What it does: two of these, side by side, hold the rear pin of a linear actuator above a vehicle's frame rail.

- Datum: the pin's axis, 10 mm in diameter, level and square to the actuator.
- Rail: 30 mm square steel tube with 3 mm corner radii, parallel to the pin. Its top is 85 mm below the axis. Its outer side face is 20 mm inboard of it. The post is welded on.
- The actuator's eye is 20 mm wide and sits between the pair.
- Load: the pair takes 1.6 kN, nearly level and pointing outward, on the bump stop. A jammed actuator can push 4 kN.
- A removable sheet cover lies on the rail, so the foot may reach no more than 30 mm in from the rail's outer face.
- Outdoors. Sixteen a year.

Each post takes 0.8 kN at 85 mm above the rail, a moment of 68 N m that tries to roll it off. A foot on the rail's side alone would put all of that on one short weld. I let the plate straddle the corner instead: 27 mm down the side and 27 mm across the top, welded on both faces. The inner corner has a 3 mm radius to follow the tube.

It is laser-cut from 4 mm S235. The head is 28 mm wide round a 10.3 mm hole. Below it the plate widens to 61 mm, as the moment grows. Where it starts to widen, 27 mm under the pin, the stress is 0.8 kN x 27 / 523 mm3 = 41 MPa. A jammed actuator brings that to about 100 MPa, still under half of yield.

There is also a 5 mm hole near the foot. The post is flat, so the same blank serves on either side of the eye.

The model, in build123d:

```python
"""Actuator post. It straddles the corner of the top rail, and is welded on both faces to its side and across its top.

The pin's axis is at (-125, 610), along z: x = 0 is the vehicle's middle, and y is the height above the floor.
"""

from build123d import *

TUBE = 30
TUBE_R = 3
NOSE_W = 210
NOSE_TOP = 525
PIN = 10.2
ACTUATOR_PIN = (-125, 610)
POST_T = 4
POST_R = 14
POST_TOE = 22
POST_HOLE, POST_HOLE_AT = 5, (-101, 537)

x, z = ACTUATOR_PIN
low, side, toe = NOSE_TOP - TUBE + TUBE_R, -NOSE_W / 2, TUBE - TUBE_R - NOSE_W / 2
with BuildPart() as post:
    with BuildSketch() as plate:
        Polygon((x - POST_R, low), (side, low), (side, NOSE_TOP), (toe, NOSE_TOP), (toe, NOSE_TOP + POST_TOE), (x + POST_R, z - 27), (x + POST_R, z), (x - POST_R, z), align=None)
        fillet(plate.vertices().sort_by_distance((side, NOSE_TOP))[0], TUBE_R)
        with Locations(ACTUATOR_PIN):
            Circle(POST_R)
            Circle((PIN + 0.1) / 2, mode=Mode.SUBTRACT)
        with Locations(POST_HOLE_AT):
            Circle(POST_HOLE / 2, mode=Mode.SUBTRACT)
    extrude(amount=POST_T)

result = post.part
```
